Please design the pinion on the waist motor of a small robot arm. The motor comes out downwards for service with the pinion on it, through a 39 mm hole.

Measure z along the shaft from its shoulder, which is 17 mm across.
- Motor shaft: 14 mm, ending at z 12, with an M4 thread in its end and a 5 mm key from z 1 to 11.
- Retaining washer: 18 mm across, 1 mm thick, under an M4 cap screw.
- Mating gear: 44 teeth, module 1.5, 20°, at 50.25 mm between centres, teeth from z 11 to 23, each cut 0.04 mm thin.

It turns at up to 6,000 rpm, carries 2.3 N m at peak, and reverses all day in grease. Backlash in the pair should be 0.08 mm. One per robot, 1,000 robots a year.

At 50.25 mm centres the pinion has 23 teeth and a tip diameter of 37.5 mm, which passes the 39 mm hole with 0.75 mm all round.

The gear lies mostly beyond the shaft's end, so the teeth have to overhang. A 24 mm hub sits on the shaft and the toothed rim runs from z 10 to 24, 1 mm past the gear at each end. The 14 mm bore stops at z 12.5. That is 0.5 mm beyond the shaft, so the washer clamps the pinion and doesn't bottom on the shaft. From there a 20 mm counterbore takes washer and screw head, and still leaves 5.4 mm of metal under the tooth roots.

The tooth force is about 130 N, or 22 MPa at the root. Tempered 42CrMo4 bar is ample and needs no later quench. The bore is ground, the keyway broached, and the teeth are hobbed last from the bore, each 0.04 mm thin for the backlash.

The part in CadQuery (millimetres):

```python
"""J1 pinion."""

import math
import cadquery as cq

J1_MODULE = 1.5
J1_PINION_TEETH = 23
J1_THINNING = 0.04
KEYS = {14: (5, 2.3)}  # DIN 6885, by shaft: width, depth in the hub
J1_PINION = [(7, 0), (12, 0), (12, 10), (18.75, 10), (18.75, 24), (10, 24), (10, 12.5), (7, 12.5)]


def flank_angle(module, teeth, r, backlash):
    """Half the angle that a 20 degree involute tooth fills at radius r."""
    base, involute = module * teeth / 2 * math.cos(math.radians(20)), lambda a: math.tan(a) - a
    return (math.pi / 2 - backlash / module) / teeth + involute(math.radians(20)) - involute(math.acos(min(base / r, 1)))


def spur(module, teeth, start, end, backlash=J1_THINNING):
    """A spur gear from z = start to end, its flanks drawn as three-point arcs."""
    pitch = module * teeth / 2
    root, tip = module * (teeth / 2 - 1.25), module * (teeth / 2 + 1) + 0.1
    low = pitch * math.cos(math.radians(20))

    def at(k, r, way):
        angle = 2 * math.pi * k / teeth + way * flank_angle(module, teeth, r, backlash)
        return r * math.cos(angle), r * math.sin(angle)

    outline = cq.Workplane("XY", origin=(0, 0, start)).moveTo(*at(-1, root, 1))
    for k in range(teeth):
        outline = (
            outline.lineTo(*at(k, root, -1))
            .lineTo(*at(k, low, -1))
            .threePointArc(at(k, pitch, -1), at(k, tip, -1))
            .lineTo(*at(k, tip, 1))
            .threePointArc(at(k, pitch, 1), at(k, low, 1))
            .lineTo(*at(k, root, 1))
        )
    return outline.close().extrude(end - start)


def keyway(bore, length):
    width, depth = KEYS[bore]
    return cq.Workplane("XY").box(bore / 2 + depth, width, length, centered=(False, True, False))


pinion = (
    cq.Workplane("XZ")
    .polyline(J1_PINION)
    .close()
    .revolve(360, (0, 0, 0), (0, 1, 0))
    .faces("<Z")
    .edges()
    .chamfer(0.5)
    .faces(">Z")
    .edges(cq.selectors.RadiusNthSelector(0))
    .chamfer(0.5)
    .intersect(spur(J1_MODULE, J1_PINION_TEETH, -1, 25))
    .cut(keyway(14, 13))
)

result = pinion
```
